- Covers the right drive wheel of a floor robot and holds its swing arm. Datum: floor under the robot's centre; x rearward, y right, z up (mm).
- Stands on a chassis coaming at z 27.5: wheel bay x ±37.6, y 103.7–128.8; motor bay x −72.8 to −31.2, y 81.2–125.8; arm bay x −72.8 to 25.5, y 124–147.2. The chassis nose cuts off the coaming's front outer corner; the cover may overhang there, up to 161 mm from (4, 0), clear of the bumper when it is pushed in by 4 mm.
- Chassis takes 2.9 mm screws at (−42, 76.5), (15, 152), (−77.5, 109); 3 mm pegs at (−50, 76.5), (22.4, 151.4).
- Wheel 68 × 16, centre (0, 117.5, 34). Motor Ø24.4, axis x −50.9, z 45.7.
- Arm pivot Ø4 at x −66, z 27.5, in open cradles at y 106.5 and 134.5. The arm's top must stop at z 51.9 near x 0, with up to 25 N.
- Arm horn rises to a 13 N spring at y 134, z 66.5, anchored at x 20. Ribs of the shell at y 137.9 keep the spring's eyes on their pegs. As the wheel drops, the horn swings from x −52 to about x −40, where this cover must stop it.
- Drop switch: two 2 mm holes, 6.5 apart, centred at (−44.2, 119), lying at z 60.6.
- Shell roof at z 73. Hair and damp dust.
- 50,000 a year.

One cover has to close three bays, trap the pivot, stop the arm and anchor its spring. Moulded ABS does all of this in one piece, with 1.8 mm walls.

Each bay gets its own roof: 71.3 mm over the wheel, 60.6 over the motor, 56.8 over the arm. The wheel keeps 1.5 mm under its roof and the motor about 0.9. The arm's roof is open below the spring, so that gear case and horn can rise through it.

Two ribs reach down to z 29.6 and close the pivot's cradles, 0.1 mm above the pin. A third rib at x 0 stops the arm directly beside the wheel's load.

The spring's 5 mm peg stands on a hollow tower. With 13 N acting 9.7 mm above the roof, bending is about 126 N·mm. The window under the peg thins the tower's outer wall to 1.1 mm at the foot, which leaves about 42 mm³, or 3.0 MPa, without counting the wheel bay's wall behind it. That is low enough for a load that never goes away.

Two pegs on the motor's roof carry the switch. A 12 × 7 mm window lets the motor's lead out. Inside corners between the bays' walls and roofs are rounded. The tower's foot is still sharp; as its load never goes away, it needs a 0.7 mm radius before the mould is cut.

The part in CadQuery (millimetres):

```python
"""Right wheel housing."""

import math
import cadquery as cq

WALL = 2
THIN = 1.8  # gear cases, housings and lids
DRAFT = 0.6
COVE, RIB_COVE = 1, 0.7  # radii of the inside corners between walls, and at the roots of ribs
SHUT = 3.5  # degrees of the edges along which the halves of a mould shut on each other
CLEAR = 3.2
SEAM = 27.5
NOSE_R = 161
BUMP = 4
SWITCH_T = 5.8
SWITCH_PITCH = 6.5
SWITCH_PEG = 1.95
WHEEL_D = 68
AXLE_Z = WHEEL_D / 2
PIVOT_X = -66
HORN_AT, PEG_D, SPRING_Y, SPRING_POST_X = (-52.1, 32.5), 5, 134, 20
SPRING_Z = AXLE_Z + HORN_AT[1]
HOUSING_SCREWS = ((-42, 76.5), (15, 152), (-77.5, 109))
HOUSING_PEGS, HOUSING_PEG_D = ((-50, 76.5), (22.4, 151.4)), 3
HOUSING_TOPS = (71.3, 60.6, 56.8)  # over wheel, motor and arm
HOUSING_CORNER, SPRING_GAP_X, SPRING_GAP_TOP = 3.5, (-70.6, -8), 60.2
CRADLES, CRADLE_TOP = (106.5, 134.5), 29.6
DROP_SWITCH_AT = (-44.2, 119)


def level(z):
    return cq.Workplane("XY", origin=(0, 0, z))


def rect(x0, x1, y0, y1):
    return cq.Sketch().push([((x0 + x1) / 2, (y0 + y1) / 2)]).rect(x1 - x0, y1 - y0).reset()


def rise(sketch, z0, z1, taper=DRAFT):
    """Extrudes from z0 to z1. The sketch is true at z0 and narrows from there by its draft."""
    return level(z0).placeSketch(sketch).extrude(z1 - z0, taper=taper)


def tub(sketch, z0, z1, r=COVE, where=lambda edge: True):
    """A drafted pocket, or a block, whose edges at z1 are rounded."""
    return rise(sketch, z0, z1).edges(">Z").filter(where).fillet(r)


def cove(body, r=COVE):
    """Rounds the sharp inside corners of a body."""
    solid = body.solids().val()
    corners = []
    for edge in solid.Edges():
        at = edge.positionAt(0.5)
        normals = [face.normalAt(at) for face in edge.ancestors(solid, "Face").Faces()]
        if edge.Length() > 0.01 and len(normals) == 2:
            a, b = normals
            if a.cross(b).Length > 0.6 and solid.isInside(at + (a - b) * 0.01):
                corners.append(edge)
    return body.newObject(corners).fillet(r)


def housing_plans(wall=0):
    """The bays of the right wheel housing: wheel, motor, arm."""
    r = HOUSING_CORNER - wall
    motor = rect(-72.8 + wall, -31.2 - wall, 81.2 + wall, 125.8 + wall).vertices("<Y").fillet(r)
    arm = (
        rect(-72.8 + wall, 25.5 - wall, 124 + wall, 147.2 - wall)
        .push([(BUMP, 0)])
        .circle(NOSE_R - wall, mode="i")
        .reset()
        .vertices("not <Y")
        .fillet(r)
    )
    wheel = rect(-37.6 + wall, 37.6 - wall, 103.7 + wall, 128.8 - wall).vertices(">X or <Y").fillet(r)  # its square corner stops the arm's horn
    return wheel, motor, arm


wheel_top, motor_top, arm_top = HOUSING_TOPS
roof_edges = (lambda e: True, lambda e: e.Center().y < 120, lambda e: e.Center().y > 128)  # all but those where the motor's bay and the arm's meet
wheel, motor, arm = [
    tub(plan, SEAM, top, r, edges)
    for plan, top, r, edges in zip(housing_plans(), HOUSING_TOPS, (THIN + COVE, THIN + COVE, THIN), roof_edges)
]
housing = cove(wheel.union(motor).union(arm))

# lugs for the screws and pegs
lugs = (
    level(SEAM).pushPoints(HOUSING_SCREWS).rect(9.6, 9.6).extrude(WALL).edges("|Z").fillet(3)
    .union(level(SEAM).pushPoints([(-42, 81.5), (15, 147)]).rect(9.6, 1).extrude(WALL))
    .union(level(SEAM).center(-72.6, 109).rect(1, 3.6).extrude(WALL))
)
for peg, at in zip(HOUSING_PEGS, HOUSING_SCREWS):
    lugs = lugs.union(
        level(SEAM)
        .center((peg[0] + at[0]) / 2, (peg[1] + at[1]) / 2)
        .slot2D(math.dist(peg, at) + 7.2, 7.2, math.degrees(math.atan2(at[1] - peg[1], at[0] - peg[0])))
        .extrude(WALL)
    )
housing = housing.union(lugs)

for plan, top, edges in zip(housing_plans(THIN), HOUSING_TOPS, roof_edges):
    housing = housing.cut(tub(plan, SEAM, top - THIN, where=edges))

spring_gap = rect(*SPRING_GAP_X, 126, 145).push([(BUMP, 0)]).circle(NOSE_R - THIN - 0.5, mode="i").reset()
housing = housing.cut(rise(spring_gap, arm_top - 3, arm_top, 0))  # open under the spring
housing = housing.cut(rise(rect(*SPRING_GAP_X, 125.8, 145), arm_top, SPRING_GAP_TOP, SHUT))

for y, top in zip(CRADLES, (motor_top - 1, arm_top)):
    housing = housing.union(rise(rect(-71.6, PIVOT_X + 1.6, y - 1.3, y + 1.3), top, CRADLE_TOP))  # shuts the pivot's cradle
housing = housing.edges(
    cq.selectors.BoxSelector(
        (-71.5, CRADLES[0] - 1.5, CRADLE_TOP + 5),
        (-70, CRADLES[0] + 1.5, arm_top - 5),
    )
).fillet(RIB_COVE)
housing = housing.union(rise(rect(-1.2, 1.2, 129.5, 141), arm_top - 1, AXLE_Z + 17.89))  # upper stop of the arm

# anchor of the spring
x0, x1, y0, y1 = SPRING_POST_X - PEG_D / 2 - 0.2, SPRING_POST_X + 4.6, 127.5, SPRING_Y - 0.8
inset = THIN + 0.1
housing = housing.union(rise(rect(x0, x1, y0, y1), arm_top - THIN, SPRING_Z + PEG_D / 2 + 0.3))
housing = housing.cut(rise(rect(x0 + inset, x1 - inset, y0 + inset, y1 - inset), arm_top - THIN - COVE, SPRING_Z))

# the window through which the core forms the underside of the spring's peg
window_z = arm_top - THIN - COVE
spread = 2 * (SPRING_Z - window_z) * math.tan(math.radians(SHUT))
under_peg = (
    level(window_z)
    .center(SPRING_POST_X, SPRING_Y + 1.3)
    .rect(PEG_D + 0.1 + spread, 4.6 + spread)
    .extrude(SPRING_Z - window_z, taper=SHUT)
)
housing = housing.cut(under_peg)
housing = housing.union(
    cq.Workplane("XZ", origin=(SPRING_POST_X, SPRING_Y - 1.5, SPRING_Z)).circle(PEG_D / 2).extrude(-5, taper=DRAFT)
)  # for the spring's eye

housing = housing.union(
    level(motor_top - 1)
    .center(*DROP_SWITCH_AT)
    .rarray(SWITCH_PITCH, 1, 2, 1)
    .circle(SWITCH_PEG / 2)
    .extrude(SWITCH_T + 0.7)
)
housing = housing.cut(level(SEAM).pushPoints(HOUSING_SCREWS).circle(CLEAR / 2).extrude(WALL))
housing = housing.cut(level(SEAM).pushPoints(HOUSING_PEGS).circle((HOUSING_PEG_D + 0.2) / 2).extrude(WALL))
housing = housing.cut(
    level(motor_top - THIN).center(-51, 88).rect(12, 7).extrude(THIN).edges("|Z").fillet(2)
)  # for the motor's lead

result = housing
```
